Under a small quadcopter, a battery slides between two thin upright walls. We want a small piece that stops the walls from spreading and tidies loose battery lead, 2.3 mm thick, along their outsides.

Measure down from the frame plate's underside, and sideways from the centreline. The walls' outer faces are at ±10.1 mm. Notches 2.5 mm wide fore and aft are cut 2.2 mm down from the plate, right across both walls. The battery's top is 3.8 mm down, and nothing may touch it. The ground is 25 mm down. Right behind the notches, the battery's carrier widens to ±15.9 mm.

When the pack is thrown sideways in a tumble, 10 N reaches one wall's top edge. The piece drops in before the plate closes over it. 300 a year, stored at up to 60 °C.

The piece is a flat saddle with two arms, 2.2 mm thick to drop into the 2.5 mm notches. The frame plate then traps it, so it needs no screw. I print it in PETG lying flat, so that the layers run along the arms and the pull never tries to split them.

The bar across the top is 2.05 mm deep and stays 1.6 mm above the battery. The legs stand 20.5 mm apart, 0.15 mm off each wall, so they only work when a wall leans out. The wall's top edge then pushes about 1 mm below the bar's middle. Bending and pull together come to about 9 MPa, which PETG carries easily along its layers.

Lower down, the arms swing out to leave 3.6 mm beside the wall, wide enough for the 2.3 mm lead. In the notches where they are, the carrier stands 0.15 mm behind the arms and shuts the gap's rear end. I therefore ask the carrier's designer to cut both notches 5 mm further forward. That leaves 5.15 mm, so that the lead can come round the carrier and in behind the arms; without it the piece still ties the walls, but can't take the lead. With plain feet the gap's open bottom would be 1.3 mm wider than the lead, which would drop out. So each foot has a lip 1.7 mm inward, which leaves 1.9 mm to press the soft lead through. The lip slopes above and below, to spare the lead's skin on its way in and out. The arms end 4.2 mm above the ground, so landings don't reach them. Each arm has a small step on its outside.

CAD program (CadQuery, mm):

```python
"""Battery clip. A saddle in two notches under the bottom plate. It ties the holder's walls together, clear of the pack; spare lead tucks in behind its arms, over the lips on their feet. Here x runs sideways from the centreline and y up from the ground, so the plate's underside is at y = 25."""

import cadquery as cq

PLAY = 0.15  # a side, where a printed piece slips over another
BAY_H = 21.6
HOLDER_H = 25
HOLDER_WALL = 1.2
HOLDER_WAIST = 10.1
BLOCK_Y = 15.9
PACK_Z = HOLDER_WALL
CLIP_T, CLIP_ARM_W, CLIP_FOOT, CLIP_GRIP_Z, CLIP_GRIP_Y, CLIP_HUG_Z, CLIP_COLLAR = 2.2, 2.2, 4.2, 11.5, 17.4, 17.6, (0.5, 1)
CLIP_LIP = (1.7, 1)  # how far it reaches inward, and the height of its tip and of each slope
HOLDER_ROOF = PACK_Z + BAY_H

top, wall, arm = HOLDER_H - PLAY, HOLDER_WAIST + PLAY, BLOCK_Y - CLIP_ARM_W
lip = [(arm, CLIP_FOOT + 3 * CLIP_LIP[1]), (arm - CLIP_LIP[0], CLIP_FOOT + 2 * CLIP_LIP[1]), (arm - CLIP_LIP[0], CLIP_FOOT + CLIP_LIP[1])]  # keeps the lead from dropping out
shoulder, collar = (BLOCK_Y - 2, HOLDER_ROOF), (BLOCK_Y + CLIP_COLLAR[0], CLIP_GRIP_Z - CLIP_COLLAR[1])
clip = (
    cq.Workplane("XY")
    .polyline([shoulder, (wall + CLIP_ARM_W, top), (0, top), (0, HOLDER_ROOF), (wall, HOLDER_ROOF), (wall, CLIP_HUG_Z), (arm, CLIP_GRIP_Z + CLIP_ARM_W), *lip, (arm, CLIP_FOOT),
               (BLOCK_Y, CLIP_FOOT), (BLOCK_Y, collar[1]), collar, (collar[0], CLIP_GRIP_Z), (BLOCK_Y, CLIP_GRIP_Z)])
    .threePointArc((CLIP_GRIP_Y, (CLIP_GRIP_Z + HOLDER_ROOF) / 2 - 1), shoulder)
    .close()
    .extrude(CLIP_T / 2, both=True)
    .mirror("YZ", union=True)
)

result = clip
```
